- Job: one of two flat frame plates, 6.4 mm apart, of one-hand ferrule pliers. It carries four jaws; its rear is the fixed handle's core and must bend elastically under load.
- Datum: opening centre, X toward the handle's end.
- Pin ends: 3.8 mm at radius 8.8, at 73° and every 90°; 3.1 mm at (37.2, 12.6); 5 mm at (121.5, 5.6) and (144.3, 5.5).
- Between the plates, the links' 7 mm round ends turn in the spring levers' sockets at (47.5, −0.5). The plate must cover them, so that they can't slip out sideways.
- Jaw noses pass through the plate: triangles (1.7, −4.3), (7.1, 0.9), (7.5, −4.5) from each pivot, first jaw's axes at −49°. They close 26.6° clockwise. The plate stops their backs when open.
- Loads on this plate: about 1.1 kN per jaw pin; 4.35 kN up at the front 5 mm pin, 3.3 kN down at the rear one; 50,000 cycles wanted.
- Moving cheeks share this layer: keep the head within radius 21.5.
- A plastic grip, pressed on from behind, must stay on.
- 200,000 a year; dry, dusty.

The plate is a bearing frame at one end and a spring at the other, so I want one hardenable sheet: C45, 2.5 mm thick, blanked, hardened to 47 HRC, peened and blackened. The smallest hole, 3.1 mm, is wider than the sheet is thick and can be pierced.

The head is a 20.5 mm radius disc. Its star window clears the four noses, and the slanted sides meet their backs as the opening stop.

The tang is lowest near the head and deepens toward the front 5 mm pin, following the bending moment. At x = 108 the pins give 3.3 × 36.3 − 4.35 × 13.5 = 61 N m. On a 12.6 mm height that is over 900 MPa, so the curves there have radii of 50 mm and more, and the peening matters. Life still has to be tested.

Three saw teeth, 0.25 mm high, on the heel's lower edge let the grip slide on and bite if it is pulled off.

CAD program (OpenSCAD, mm):

```openscad
// Side plate.

$fn = 96;

PLATE_T = 2.5;
HEAD_R = 20.5;
NECK_ANGLE = -5;
NECK_LENGTH = 54;
THROAT = [[15, 11, 0], [40, 0.4, 0]];
THROAT_R = 5.5;
LOBE = [46.5, 2];
LOBE_R = 9;
ANCHOR = [37.2, 12.6];
// diameters of shoulder, upset end and head
JAW_PIN = [4.6, 3.8, 4.3];
ANCHOR_PIN = [4, 3.1, 3.9];
LEVER_PIN = [5.9, 5, 5.8];
// the grip sits on these edges
TANG_HEEL = [[104, -2.3, 50], [150.5, -0.5, 5.8]];
TANG_END = [[150.5, 11.2, 5.8], [134, 11.2, 20]];
TANG = [[54, -2.6, 0], each TANG_HEEL, each TANG_END, [122, 13.4, 25], [108, 10.4, 100], [84, 7.5, 250], [60.5, 4.8, 10]];
LEVER_PINS = [[121.5, 5.6], [144.3, 5.5]];
IRIS_ANGLE = -49;
PIVOT = polar(8.8, 122);
NOSE = [[1.7, -4.3, 0], [7, 1, 0]];  // the nose's back, from toe to tip
WINDOW_REACH = 7.8;  // how far the window reaches from the pivot
BARBS = 3;
BARB_PITCH = 4;
BARB_L = 2;
BARB_H = 0.25;
QUARTERS = [for (k = [0:3]) IRIS_ANGLE + 90 * k];

function polar(radius, angle) = radius * [cos(angle), sin(angle)];

function turned(spot, angle) =
    [spot.x * cos(angle) - spot.y * sin(angle), spot.x * sin(angle) + spot.y * cos(angle)];

function unit(v) = v / norm(v);

function xy(corner) = [corner.x, corner.y];

function corner(spot, radius = 0) = [spot.x, spot.y, radius];

// Points along the shorter arc about centre, from start to end.
function arc(centre, start, end) =
    let (
        a = start - centre,
        b = end - centre,
        first = atan2(a.y, a.x),
        sweep = (atan2(b.y, b.x) - first + 540) % 360 - 180,
        steps = $fn / 4
    )
    [for (i = [0:steps]) centre + polar(norm(a), first + sweep * i / steps)];

function rounded_corner(before, here, after) =
    here[2] == 0 ? [xy(here)] :
    let (
        spot = xy(here),
        radius = here[2],
        back = unit(xy(before) - spot),
        ahead = unit(xy(after) - spot),
        half = acos(back * ahead) / 2,
        reach = radius / tan(half),
        centre = spot + unit(back + ahead) * radius / sin(half)
    )
    arc(centre, spot + back * reach, spot + ahead * reach);

// Points of the closed outline around all corners [x, y, radius].
function rounded(corners) =
    let (n = len(corners))
    [for (i = [0:n - 1]) each rounded_corner(corners[(i + n - 1) % n], corners[i], corners[(i + 1) % n])];

// Corners of the saw teeth that bite into a grip, along an edge towards its rear end; their steep faces look to the head.
function barbs(rear, front) =
    let (start = xy(rear), along = unit(xy(front) - start))
    [
        for (k = [BARBS - 1:-1:0], tooth = [[BARB_L + 0.1, 0], [BARB_L, BARB_H], [0, 0]])
            corner(start + along * (rear[2] + 1 + k * BARB_PITCH + tooth[0]) - [0, tooth[1]])
    ];

// Fills the inner corner where the edge from start to end leaves a disc.
// side is 1 if the open space lies to the right of the edge, -1 if to the left.
module fillet(centre, radius, start, end, fillet_r, side) {
    along = unit(end - start);
    out = side * [along.y, -along.x];
    height = (centre - start) * out;
    base = start + along * ((centre - start) * along);
    foot = base + along * sqrt(pow(radius + fillet_r, 2) - pow(fillet_r - height, 2));
    hub = foot + out * fillet_r;
    touch = centre + unit(hub - centre) * radius;
    inside = base + along * sqrt(pow(radius, 2) - pow(height, 2)) - out * fillet_r;
    polygon([centre, inside, each arc(hub, foot, touch)]);
}

// Clears the jaws' noses as they swing; its slanted sides are their stop when the tool is open.
module star_window() {
    slant = NOSE[0][0] - NOSE[0][1] - 0.04;
    tip = PIVOT + [WINDOW_REACH, WINDOW_REACH - slant];
    root = [PIVOT.x + tip.x - PIVOT.y + slant, tip.x];
    polygon(rounded([
        for (q = QUARTERS) each [corner(turned(tip, q), 0.5), corner(turned(root, q), 6.5)]
    ]));
}

module pin_holes(spots, pin) {
    for (spot = spots)
        translate(spot)
            circle(d = pin[1]);
}

neck = polar(HEAD_R, 90 + NECK_ANGLE);

outline = [
    THROAT[0],
    THROAT[1],
    TANG[0],
    TANG[1],
    each barbs(TANG_HEEL[1], TANG_HEEL[0]),
    for (i = [2:len(TANG) - 1]) TANG[i],
    corner(neck + polar(NECK_LENGTH, NECK_ANGLE), 3),
    corner(neck)
];

module plate() {
    circle(r = HEAD_R, $fn = 192);
    polygon(rounded(outline));
    translate(LOBE)
        circle(r = LOBE_R);
    fillet([0, 0], HEAD_R, xy(THROAT[0]), xy(THROAT[1]), THROAT_R, 1);
    fillet(LOBE, LOBE_R, xy(THROAT[1]), xy(THROAT[0]), 1, -1);
    fillet(LOBE, LOBE_R, xy(TANG[0]), xy(TANG[1]), 1, 1);
}

linear_extrude(PLATE_T)
    difference() {
        plate();
        star_window();
        pin_holes([for (q = QUARTERS) turned(PIVOT, q)], JAW_PIN);
        pin_holes([ANCHOR], ANCHOR_PIN);
        pin_holes(LEVER_PINS, LEVER_PIN);
    }
```
